In a microphone mount, an aluminium ring carries the microphone, and a fork on the stand lets it tilt. This part connects the two. The datum is the tilt axis.

- Ring: centre 76 mm from the axis, outside radius 55, bore radius 49, 6.5 mm high. Its outer face has a hollow 0.3 mm deep between raised edges.
- An M3 screw comes from inside the ring and reaches 6.5 mm past the hollow. It pulls 1300 N. A steel hook lies in the bore there.
- Fork: washers bear at 3 mm either side of the mid-plane, and a 5.9 mm pin is the pivot. Above the axis the cheeks reach 9.9 mm from it. The slot's floor is 11.5 mm below the axis and extends 9.4 mm each way.
- It must tilt from level on one side to level on the other.
- The joint to the ring must not rock under 1 N m.
- Indoors, matt black; 50,000 a year.

Two quite different ends in one small block, in this number, suit die-cast zinc, painted, with the thread tapped afterwards.

The tongue is 6 mm thick and fills the space between the washers. The mould parts through its middle, so both clamped faces come out flat and parallel. Its hole is 6.2 mm. At 18 mm high, its edge meets the slot's floor 13.5° past level. The thick block starts 15.5 mm from the axis and stays at least 3.7 mm clear of the cheeks, even at the stops.

At the ring end, a seat follows the hollow, so the screw draws ring and lug together face to face. With 1300 N and about 2.4 mm from screw to seat edge, the ring lifts at about 3 N m. Two jaws stand 6.7 mm apart at the seat, 0.1 mm clear of the ring on each side, and open slightly for draft. They stop 0.5 mm short of the bore and so clear the hook. The M3 thread is 8 mm deep, and the screw uses more than two diameters of it.

The model, in CadQuery:

```python
"""Lug, drawn on its side: Z is the tilt axis, Y points up when the ring is level, and the ring lies toward -X."""

from math import radians, sqrt, tan
import cadquery as cq

DRAFT, CORE_DRAFT, EDGE = 1, 2.5, 0.4
CORE_SLOPE = tan(radians(CORE_DRAFT))
RING_R, RING_H, LIP, LIP_W, LIP_FOOT = 55, 6.5, 0.3, 0.8, 1.5
HOLLOW_R = RING_R - LIP
PIVOT_X = 76
LUG_H, LUG_W, LUG_STEP, LUG_R, JAW_H, JAW_TIP, JAW_R = 18, 14, 20, 1, 12, 26.5, 1.8
JAW_GAP = RING_H + 0.2
LUG_BACK, TONGUE, TONGUE_END, PIVOT_HOLE = 15.5, 6, 7.5, 6.2
LUG_SCREW = 3
LUG_TAP = 8
PILOT_D = 2.5
PILOT_L = 10
CROWN_R = 13


def both_sides(upper):
    """A closed outline from its upper half."""
    return [(x, -y) for x, y in upper] + upper[::-1]


def ring_face(height):
    """The upper half of the ring's outer face, from this height down into the hollow."""
    return [(RING_R, height / 2), (RING_R, RING_H / 2 - LIP_W), (HOLLOW_R, RING_H / 2 - LIP_FOOT)]


def jaw_core():
    """The room between the lug's jaws, with a seat that follows the ring's hollow."""
    return (
        cq.Workplane("XY", origin=(-PIVOT_X, 0, 0))
        .polyline(both_sides([(0, JAW_GAP / 2 + RING_R * CORE_SLOPE), *ring_face(JAW_GAP)]))
        .close()
        .revolve(360, (0, 0, 0), (0, 1, 0))
    )


def lug_body():
    # block and jaws
    jaws = (
        cq.Workplane("XY", origin=(-JAW_TIP, 0, 0))
        .rect(JAW_TIP - LUG_STEP + LUG_R, JAW_H, centered=(False, True))
        .extrude(LUG_W / 2, taper=DRAFT)
    )
    lug = (
        cq.Workplane("XY", origin=(-LUG_STEP, 0, 0))
        .rect(LUG_STEP - LUG_BACK, LUG_H, centered=(False, True))
        .extrude(LUG_W / 2, taper=DRAFT)
        .union(jaws)
        .edges(cq.selectors.BoxSelector((-JAW_TIP, -JAW_H / 2, 1), (-LUG_BACK, JAW_H / 2, LUG_W / 2 - 1)))
        .fillet(JAW_R)
        .edges(
            cq.selectors.NearestToPointSelector((-LUG_STEP, -LUG_H / 2, LUG_W / 4))
            + cq.selectors.NearestToPointSelector((-LUG_STEP, LUG_H / 2, LUG_W / 4))
        )
        .fillet(LUG_R)
        .faces(">Z")
        .edges()
        .fillet(EDGE)
    )

    # tongue
    crown_x = TONGUE_END - CROWN_R + sqrt(CROWN_R**2 - (LUG_H / 2) ** 2)
    tongue = (
        cq.Workplane("XY")
        .moveTo(-LUG_BACK - EDGE, -LUG_H / 2)
        .lineTo(crown_x, -LUG_H / 2)
        .threePointArc((TONGUE_END, 0), (crown_x, LUG_H / 2))
        .lineTo(-LUG_BACK - EDGE, LUG_H / 2)
        .close()
        .extrude(TONGUE / 2, taper=DRAFT)
    )
    return (
        lug.union(tongue)
        .edges(cq.selectors.NearestToPointSelector((-LUG_BACK, 0, TONGUE / 2)))
        .fillet(LUG_R)
        .mirror("XY", union=True)
        .cut(cq.Workplane("XY").circle(PIVOT_HOLE / 2).extrude(LUG_W / 2, both=True))
    )


def screw_hole():
    seat = HOLLOW_R - PIVOT_X
    pilot = cq.Workplane("YZ", origin=(seat + PILOT_L, 0, 0)).circle(PILOT_D / 2).extrude(-PILOT_L)
    tap = cq.Workplane("YZ", origin=(seat + LUG_TAP, 0, 0)).circle(LUG_SCREW / 2).extrude(-2 * LUG_TAP)
    return pilot.union(tap)


result = lug_body().cut(jaw_core()).cut(screw_hole())
```
